A drone's nose, about 3 kg centred 100 mm ahead of the front cross beam, sits on a thin sheet tray that can't hold it steady alone. Two stiffeners under the tray, 1,000 a year, must keep it clear of the rotors' shaking at 21 to 28 Hz and of the blades' beat at 42 to 56 Hz. Along each stiffener, measured forward from the beam's middle, M4 screws come at -16, 0 and 16 mm into or through the 44 mm wide beam, at 35 and 122 mm into the pillars of the nose cover, and M3 screws at 66.5 and 85.5 mm into a circuit board's spacers.

All the screws lie on one line, so a plain channel with its web against the tray takes them, and its open side below lets a driver in. Extruded channel of 20 by 20 by 2 mm in 6063-T6 is sawn to 151 mm: from the beam's rear edge to just past the front pillar.

One channel has a second moment of about 4,500 mm⁴. Two of them, loaded 84 mm beyond the front beam bolt, give 3 × 70,000 × 9,000 / 84³ = 3,200 N/mm, and 3 kg on that bounces at some 165 Hz. In nodding, the stiffener is then not what limits the nose; the give of beam and cover brings the real figure down to 62 Hz, still clear of the blades' beat. Sideways the nose misses: it sways at 52 Hz, within that beat. The designer of the cover and its posts is therefore asked for firmer fixings to the frame, with thicker posts over the beam and stiffer lugs at the cover's rear corners. They must hold the nose as a whole 1.4 times as stiffly sideways, which lifts the sway to 52 × √1.4 = 62 Hz too. Until the cover has them, the miss stands. The stiffeners suit them unchanged, since thicker posts still screw onto the same bolts at the beam's edges.

The bolts at the beam's two edges are 32 mm apart and take the tilting moment. Seven holes, drilled in a jig, and a powder coat finish the part, and both sides are the same.

The part in CadQuery (millimetres):

```python
"""Nose keel. y runs aft, with the beam's middle at y = -273; the web's upper face, against the tray, is at z = 0."""

import cadquery as cq

BOTH = (1, -1)
MID_Y = 27
PIN_DY = 258
CROSS_Y = 42
BOARD_AT = (0, -349)
BOARD_BOLT = (36, 9.5)
KEEL_W, KEEL_H, KEEL_T, KEEL_Y, KEEL_GRIP = 20, 20, 2, (-402, -251), 16  # two channels under the tray, bolted through both edges of the cross beam
NOSE_ROOT = MID_Y - PIN_DY - CROSS_Y
PILLARS = [(0, y) for y in (-395, -308)]  # the cowl stands on the keels

KEEL_BOLTS = [(0, NOSE_ROOT + y) for y in (-KEEL_GRIP, 0, KEEL_GRIP)]
BOARD_HOLES = [(0, BOARD_AT[1] + b * BOARD_BOLT[1]) for b in BOTH]
KEEL = [
    (KEEL_W / 2, 0),
    (KEEL_W / 2, -KEEL_H),
    (KEEL_W / 2 - KEEL_T, -KEEL_H),
    (KEEL_W / 2 - KEEL_T, -KEEL_T),
    (-KEEL_W / 2 + KEEL_T, -KEEL_T),
    (-KEEL_W / 2 + KEEL_T, -KEEL_H),
    (-KEEL_W / 2, -KEEL_H),
    (-KEEL_W / 2, 0),
]

result = (
    cq.Workplane("XZ", origin=(0, KEEL_Y[1], 0))
    .polyline(KEEL)
    .close()
    .extrude(KEEL_Y[1] - KEEL_Y[0])
    .copyWorkplane(cq.Workplane("XY"))
    .pushPoints(PILLARS + KEEL_BOLTS)
    .hole(4.5)
    .copyWorkplane(cq.Workplane("XY"))
    .pushPoints(BOARD_HOLES)
    .hole(3.4)
)
```
